Each side of a robot's wrist has a belt drive in an open trough. The cover closes it against dust and fingers.

What it must suit:
- The trough's rim is flat and 12 wide. Its outline is 100 wide along the neck and ends in a half round of radius 85 about the tilting axis. It reaches from 267 behind that axis to 85 ahead.
- M4 threads, 10 deep, at (0, 78), (±78, 0), (±43, −118), (±43, −190) and (0, −260), measured from the tilting axis, the second figure along the neck.
- Pulleys and the belt's roller stand up to 18.5 above the rim.
- It carries no load but knocks. The wrist moves close to car body panels, so nothing should catch.
- 900 a year.

A shallow lid with a thick rim and a thin top suits a sand casting. I use A356, which is light and takes a knock. Only the rim is faced and the screw holes are machined.

The cover is 24 high. Its hollow is 20 deep, which leaves 1.5 mm over the roller and a top 4 thick. The rim is 12 wide like the one below it, so the joint has its full width to seal on.

The eight screws go through the rim. Each head is sunk in an 8 mm pocket, 16 deep, so nothing stands proud and only 8 mm of metal is clamped. A short M4 x 16 is then enough, with 8 mm in the thread.

From 17 mm up the outer edge slopes inward, so that the cover slides off a panel instead of hooking it. The side walls have draft for moulding.

CAD program (build123d, mm):

```python
"""Cheek cover."""

import math
from collections import namedtuple
from build123d import *

PITCH = {3: 0.5, 4: 0.7, 5: 0.8, 6: 1, 8: 1.25, 10: 1.5, 12: 1.75, 16: 2, 20: 2.5}
CLEAR = {3: 3.4, 4: 4.5, 5: 5.5, 6: 6.6, 8: 9, 10: 11, 12: 13.5, 16: 18, 20: 22}
SLOT_FLOAT = 0.5  # of a second dowel in its slot, each way
DRAFT = math.tan(math.radians(1.5))
UP = (Align.CENTER, Align.CENTER, Align.MIN)
Holes = namedtuple("Holes", "face at d depth kind", defaults=["drill"])  # kind: drill, tap, tap through, ream, spot, step, notch
Seat = namedtuple("Seat", "face d depth lead", defaults=[0.8])  # a bored recess with its lead-in chamfer
Slot = namedtuple("Slot", "face width depth")  # for a second dowel, along its face's x


def face(way, x=0, y=0, z=0):
    """The plane through a point that looks along an axis. On side faces the sketch runs along y and z."""
    normal = {"x": Vector(1, 0, 0), "y": Vector(0, 1, 0), "z": Vector(0, 0, 1)}[way[1]] * (1 if way[0] == "+" else -1)
    return Plane((x, y, z), (0, normal.X, 0) if way[1] == "x" else (1, 0, 0), normal)


def grid(xs, ys):
    return [(x, y) for x in xs for y in ys]


def oblong(x0, x1, y0, y1, radius=0):
    return [(x0, y0, radius), (x1, y0, radius), (x1, y1, radius), (x0, y1, radius)]


def both_sides(half):
    """An outline from its right half, which rises."""
    return [*half, *[(-p[0], *p[1:]) for p in reversed(half)]]


def corners(points):
    """Each corner of an outline (x, y, radius), with the ways in and out and the angle between them."""
    for k, p in enumerate(points):
        here = Vector(*p[:2])
        into = (here - Vector(*points[k - 1][:2])).normalized()
        out = (Vector(*points[(k + 1) % len(points)][:2]) - here).normalized()
        yield here, into, out, math.atan2(into.cross(out).Z, into.dot(out)), p[2] if len(p) > 2 else 0


def grown(points, by):
    """The outline moved outward."""
    hand = math.copysign(1, sum(c[3] for c in corners(points)))
    moved = []
    for here, into, out, turn, radius in corners(points):
        at = here + Vector(into.Y + out.Y, -into.X - out.X) * (hand * by / (1 + math.cos(turn)))
        moved.append((at.X, at.Y, radius and max(radius + by * hand * math.copysign(1, turn), 0.5)))
    return moved


def outline(points):
    """The face inside an outline with rounded corners."""
    bends, edges = [], []
    for here, into, out, turn, radius in corners(points):
        leg = radius * math.tan(abs(turn) / 2)
        crown = here + (out - into).normalized() * (radius / math.cos(turn / 2) - radius) if radius else None
        bends.append((here - into * leg, crown, here + out * leg))
    for (start, crown, end), following in zip(bends, bends[1:] + bends[:1]):
        if crown is not None:
            edges.append(Edge.make_three_point_arc(start, crown, end))
        if (following[0] - end).length > 1e-5:
            edges.append(Edge.make_line(end, following[0]))
    return Face(Wire(edges))


def prism(points, z0, z1, on=Plane.XY, mode=Mode.ADD):
    extrude(on.offset(z0) * outline(points), abs(z1 - z0), dir=on.z_dir * math.copysign(1, z1 - z0), mode=mode)


def layered(points, layers, on=Plane.XY, mode=Mode.ADD):
    """A loft through one outline at several heights: (z, inset)."""
    loft([on.offset(z) * outline(grown(points, -inset)) for z, inset in layers], ruled=len(layers) == 2, mode=mode)


def revolved(points, on=Plane.XY, mode=Mode.ADD):
    """A section (r, z, radius) revolved about the plane's normal."""
    revolve(Plane(on.origin, on.x_dir, -on.y_dir) * outline(points), Axis(on.origin, on.z_dir), mode=mode)


def discs(d, z0, z1, on=Plane.XY, at=((0, 0),), mode=Mode.ADD):
    with Locations(*[on.location * Pos(x, y, min(z0, z1)) for x, y in at]):
        Cylinder(d / 2, abs(z1 - z0), align=UP, mode=mode)


def slot_outline(slot):
    r = slot.width / 2
    return oblong(-r - SLOT_FLOAT, r + SLOT_FLOAT, -r, r, r)


def machined(*features):
    for f in features:
        if isinstance(f, Slot):
            prism(slot_outline(f), -f.depth, 0, f.face, Mode.SUBTRACT)
            continue
        if isinstance(f, Seat):
            r = f.d / 2
            mouth = [(r, -f.lead), (r + f.lead, 0)] if f.lead else [(r, 0)]
            revolved([(0, 0), (0, -f.depth), (r, -f.depth), *mouth], f.face, Mode.SUBTRACT)
            continue
        discs(f.d, -f.depth, 0, f.face, f.at, Mode.SUBTRACT)
        if f.kind == "tap":
            discs(round(f.d - PITCH[f.d] + 0.01, 1), -f.depth - 3 * PITCH[f.d], 0, f.face, f.at, Mode.SUBTRACT)
        if f.kind in ("step", "notch"):
            revolved([(0, -f.depth), (f.d / 2, -f.depth), (0, -f.depth - 0.3 * f.d)], f.face.shift_origin(f.face.from_local_coords(tuple(f.at[0]))), Mode.SUBTRACT)


COVER_DEPTH = 24
CHEEK_RIM = 12
CHEEK = both_sides([(52, -269, 40), (52, -71, 20), (87, -36, 86.5), (87, 87, 86.5)])
COVER_SCREWS = [(0, 78), *grid((-78, 78), [0]), *grid((-43, 43), (-118, -190)), (0, -260)]
COVER_GRIP = 8
COVER_HOLES = Holes(face("+z", z=COVER_GRIP), COVER_SCREWS, CLEAR[4], COVER_GRIP + 1)
COVER_SPOTS = Holes(face("+z", z=COVER_DEPTH), COVER_SCREWS, 8, COVER_DEPTH - COVER_GRIP, "spot")


def cheek_cover_casting(stock=0):
    with BuildPart() as part:
        layered(CHEEK, [(-stock, 2.2 - stock * DRAFT), (17, 2.7)])
        layered(CHEEK, [(17, 2.7), (21.5, 4.8), (COVER_DEPTH, 11)])
        layered(grown(CHEEK, -CHEEK_RIM - 2), [(-4, 0), (COVER_DEPTH - 4, 2)], mode=Mode.SUBTRACT)
    return part.part


with BuildPart() as part:
    add(cheek_cover_casting())
    machined(COVER_SPOTS, COVER_HOLES)

result = part.part
```
